Beside a sheet stand sits a thickness gauge with delicate jaws. Below them we want a short bump post, so that a pack set down too far to the right meets steel before it gets near the gauge.

The post stands on the flat top of a 75 mm square arm, 765 mm above the floor. It carries a separate 75 mm square head, closed by a 70 mm square plate that rests on the post at 1120 mm. Take a sideways knock of 1 kN in the middle of the head, at 1150 mm, from any direction. Both ends are welded. Quantity: 40 a year.

From arm to head plate is 1120 - 765 = 355 mm, and that is the post's length. A knock can come from any side, so a square tube suits it better than a flat bar.

The 1 kN acts 385 mm above the arm, which makes 385 N m at the foot. A 50 x 50 x 3.2 mm section has about 8450 mm³ and reaches 46 MPa when it is struck square on a face. A blow across the corners finds only about 6300 mm³ and reaches 61 MPa. In S235 that leaves a factor of 3.8 for a harder blow.

The 50 mm width also suits the joints. The arm runs 12.5 mm past the post on either side. The rounded edge of its 4.5 mm wall takes 6.75 mm of that, and the 5.75 mm left flat has room for a fillet weld of 4 mm leg. Under the head's plate there are 10 mm. The tube is sawn square, has no holes, and is painted with the stand.

The part in CadQuery (millimetres):

```python
"""Stub post. It stands on the gauge's arm, under the head. Its foot lies on z = 0, 765 above the floor."""

import cadquery as cq

CORNER = 1.5  # outside corner radius of hollow sections, in walls
CUP_ARM = (50, 50, 3.2)
STAND_TOP = 765
STUB_POST_TOP = 1120


def tube(size, length):
    """A length of hollow section along Z."""
    width, height, wall = size
    outside = cq.Workplane("XY").rect(width, height).extrude(length).edges("|Z").fillet(CORNER * wall)
    inside = (
        cq.Workplane("XY")
        .rect(width - 2 * wall, height - 2 * wall)
        .extrude(length)
        .edges("|Z")
        .fillet((CORNER - 1) * wall)
    )
    return outside.cut(inside)


post = tube(CUP_ARM, STUB_POST_TOP - STAND_TOP)

result = post
```
